Flat heating elements lie on a chamber wall, one on either side of a stiffening rib, and lose contact if nothing presses them. Design the spring that holds both down. Datum: the wall's surface under the rib's middle; X along the rib.

The rib is 46 mm wide and 40 mm high. On its top stand M6 studs at X ±210, and 3 mm insulation pins are welded on later at X ±300. Each element lies under a thin backing bar whose top is 5.5 mm above the wall and whose middle is 80 mm from the rib's. The bars end at X 366 on one side and run past X -500 on the other.

Give each element at least 120 N, spread at intervals of 110 mm or less. Elements reach 300 °C. The spring must come off for service. 1,800 a year.

One saddle over the rib can serve both elements. I cut it from 0.76 mm hard 301 strip, which keeps its spring when hot, and bend two wings down at 35° to land on the middles of the bars. It is 725 mm long and ends just inside the bars' nearer end.

A continuous wing would ride on the highest spot, so slits of 10 mm divide each into seven fingers at 105 mm pitch. The first 25 mm beside the fold stays whole.

The wings are bent 7° further than they sit, and the nuts pull them up to size. I estimate about 160 N an element, to be measured. That puts 160 x 80 N mm on the web's middle; through its openings 645 mm of strip remain, so the mean stress is about 206 MPa.

One stud has an 8 mm hole and the other a 12 x 8 mm slot, for growth along the rib. Two 30 x 20 mm windows leave the rib bare for the pins.

The part in CadQuery (millimetres):

```python
"""Heater spring. A saddle of spring strip, pulled down on a rib by two studs. Its wings are slit into fingers, whose ends press the clamps on either side,
and so the elements on to the wall, every 105 and with about 160 N to an element."""

import math
import cadquery as cq

SKIN = 1.52
RIB_H = 40
HEATER_T = 4
HEATER_REACH = 80
CLAMP_TOP = HEATER_T + SKIN
SADDLE_T = 0.76
SADDLE_R = 4
SADDLE_SLOPE = 35
SADDLE_WEB = 25
SADDLE_FINGERS, SADDLE_PITCH, SADDLE_SLIT, SADDLE_SLOT, SADDLE_WINDOW = 7, 105, 10, (12, 8), (30, 20)
SADDLE_L = SADDLE_FINGERS * SADDLE_PITCH - SADDLE_SLIT
SADDLE_ROOT = HEATER_REACH - (RIB_H - CLAMP_TOP) / math.tan(math.radians(SADDLE_SLOPE))
SADDLE_STUD_X = 210
PIN_X = 300

slope = math.radians(SADDLE_SLOPE)
half = [
    (SADDLE_ROOT, RIB_H),
    (HEATER_REACH, CLAMP_TOP),
    (HEATER_REACH + SADDLE_T * math.sin(slope), CLAMP_TOP + SADDLE_T * math.cos(slope)),
    (SADDLE_ROOT + SADDLE_T * math.tan(slope / 2), RIB_H + SADDLE_T),
]

# The bent strip: inner bends first, then the outer ones
saddle = (
    cq.Workplane("YZ", origin=(-SADDLE_L / 2, 0, 0))
    .polyline(half + [(-y, z) for y, z in half[::-1]])
    .close()
    .extrude(SADDLE_L)
    .edges("|X").edges(">>Z[-2]").fillet(SADDLE_R)
    .edges("|X").edges(">Z").fillet(SADDLE_R + SADDLE_T)
)

# Slits between the fingers, square to each wing
wing = cq.Plane(origin=(0, SADDLE_ROOT, RIB_H), xDir=(1, 0, 0), normal=(0, math.sin(slope), math.cos(slope)))
slits = (
    cq.Workplane(wing)
    .workplane(offset=-RIB_H / 2)
    .center(0, SADDLE_WEB + HEATER_REACH / 2)
    .rarray(SADDLE_PITCH, 1, SADDLE_FINGERS - 1, 1)
    .slot2D(HEATER_REACH, SADDLE_SLIT, 90)
    .extrude(RIB_H)
)
saddle = saddle.cut(slits).cut(slits.mirror("XZ"))

# Stud hole, stud slot and pin windows
result = (
    saddle
    .faces(">Z").workplane(origin=(0, 0, 0))
    .pushPoints([(-SADDLE_STUD_X, 0)]).hole(SADDLE_SLOT[1])
    .faces(">Z").workplane(origin=(0, 0, 0))
    .pushPoints([(SADDLE_STUD_X, 0)]).slot2D(*SADDLE_SLOT).cutThruAll()
    .faces(">Z").workplane(origin=(0, 0, 0))
    .pushPoints([(-PIN_X, 0), (PIN_X, 0)]).slot2D(*SADDLE_WINDOW).cutThruAll()
)
```
